Background: this is the tread of a drive wheel on an indoor carrier robot that often turns on the spot.
- It sits on an aluminium hub 150 mm in diameter and 46 mm wide.
- Round the hub's middle runs a rib 1.5 mm high, 16 mm wide at its root and 15 mm at its crest.
- The rolling diameter must be 165 mm, because the castors are level with it.
- The wheel carries 255 N, with shocks to 750 N, and drives with up to 15 N m.
- It runs on dry concrete at 5 to 40 °C and must neither creep round the hub nor walk off sideways.
- The hub is finished before the tread goes on.
- Quantity: 300 a year.

Polyurethane (TPU) is moulded straight onto the finished hub, which is first coated with a bonding primer, so the tread bonds and needs no fastening. The peak torque puts 15 / 0.075 = 200 N round the hub. Over 21,700 mm² of bonded surface that is only 0.01 MPa. Sideways, the tread is moulded round the hub's rib and locks on it.

The tread is about 7.3 mm thick beside the rib and 6 mm over it. Its surface is crowned, 2 mm lower in radius at the edges than in the middle. This keeps contact near the centre, where a turn on the spot scrubs least. It also lets the mould part round the crown and draw to both sides. The outer edges are rounded to 3 mm.

CAD program (OpenSCAD, mm):

```openscad
// Tyre.

$fn = 360;

WHEEL_D = 165;
TYRE_W = 46;
HUB_D = 150;
// a rib round the hub, which keeps the tyre from walking off
TYRE_KEY_W = 16;
TYRE_KEY_H = 1.5;
HUB_OUTSIDE = [
    [HUB_D / 2, TYRE_W / 2],
    [HUB_D / 2, TYRE_KEY_W / 2],
    [HUB_D / 2 + TYRE_KEY_H, TYRE_KEY_W / 2 - 0.5],
    [HUB_D / 2 + TYRE_KEY_H, 0.5 - TYRE_KEY_W / 2],
    [HUB_D / 2, -TYRE_KEY_W / 2],
    [HUB_D / 2, -TYRE_W / 2]
];

CROWN_H = 2;     // the tread is this much higher in the middle than at its edges
EDGE_R = 3;
CROWN_R = (pow(TYRE_W / 2, 2) + pow(CROWN_H, 2)) / (2 * CROWN_H);
CROWN_X = WHEEL_D / 2 - CROWN_R;

// the edge's arc touches both the side and the crown
EDGE_Z = TYRE_W / 2 - EDGE_R;
EDGE_A = asin(EDGE_Z / (CROWN_R - EDGE_R));
EDGE_X = CROWN_X + (CROWN_R - EDGE_R) * cos(EDGE_A);

function arc_point(x, y, r, a) = [x + r * cos(a), y + r * sin(a)];

module tread() {
    steps = 16;
    crown_steps = 32;
    polygon(concat(
        HUB_OUTSIDE,
        [for (i = [0 : steps])
            arc_point(EDGE_X, -EDGE_Z, EDGE_R, -90 + (90 - EDGE_A) * i / steps)],
        [for (i = [1 : crown_steps - 1])
            arc_point(CROWN_X, 0, CROWN_R, -EDGE_A + 2 * EDGE_A * i / crown_steps)],
        [for (i = [0 : steps])
            arc_point(EDGE_X, EDGE_Z, EDGE_R, EDGE_A + (90 - EDGE_A) * i / steps)]
    ));
}

module tyre() {
    rotate_extrude() tread();
}

tyre();
```
